- The round front of a toy drone's camera: frames the lens, hides the module and holds a clear window.
- Datum: the housing's flat front face, on the lens axis, z forward.
- Housing (ABS): a flat front face 17.3 mm wide and 17.4 mm high, with bevelled corners; on it a raised ring 16.7 mm outside, 14.5 mm inside, 1.2 mm high.
- Lens barrel: 7 mm across, ends at z = 1.9, with a 2 mm lens opening.
- Window: a disc 14.6 mm across and 0.5 mm thick, to be protected from scratches when the nose touches a wall.
- The camera swings in a slot at least 20.3 mm wide.
- Users tilt the camera by pushing here, with about 1 N.
- No visible fasteners; mould without side cores.
- Quantity: 200,000 a year.

A turned shape does everything here, so the bezel is a simple ring moulded in ABS, which glues well to the ABS housing. It is 18.8 mm across, leaving about 0.75 mm a side in the slot, and 3.7 mm deep.

The rear bore fits over the housing's raised ring with 0.05 mm or less all round, so it centres itself on the lens. A push of 1 N is carried by the rim on the housing's face. The bezel is wider than that face: its 1 mm rim rests fully toward the four corners, but on only 0.25 to 0.3 mm at the middle of each side, which is still enough for 1 N.

A web inside hides the module. It starts at z = 2.2, clear of the barrel by 0.3 mm, and has a 4 mm opening that widens forward, in front of the 2 mm lens opening.

The window lies in a pocket 14.8 mm across and 0.6 mm deep, so the rim stands 0.1 mm proud of it and touches a wall first. The outside tapers slightly toward the front to leave the mould.

The model, in CadQuery:

```python
"""Lens bezel."""

import cadquery as cq

BEZEL_D = 18.8
BEZEL_L = 3.7
WINDOW_D = 14.6
APERTURE = 4

r, inner = BEZEL_D / 2, BEZEL_D / 2 - 1
bezel = (
    cq.Workplane("XZ")
    .polyline([
        (inner, 0),
        (r, 0),
        (r - 0.04, BEZEL_L - 0.4),
        (r - 0.4, BEZEL_L),
        (r - 0.9, BEZEL_L),
        (WINDOW_D / 2 + 0.5, BEZEL_L - 0.2),
        (WINDOW_D / 2 + 0.1, BEZEL_L),
        (WINDOW_D / 2 + 0.1, BEZEL_L - 0.6),
        (APERTURE / 2 + 0.4, BEZEL_L - 0.6),
        (APERTURE / 2, BEZEL_L - 1),
        (APERTURE / 2, BEZEL_L - 1.5),
        (inner - 0.03, BEZEL_L - 1.5),
    ])
    .close()
    .revolve(360, (0, 0, 0), (0, 1, 0))
)

result = bezel
```
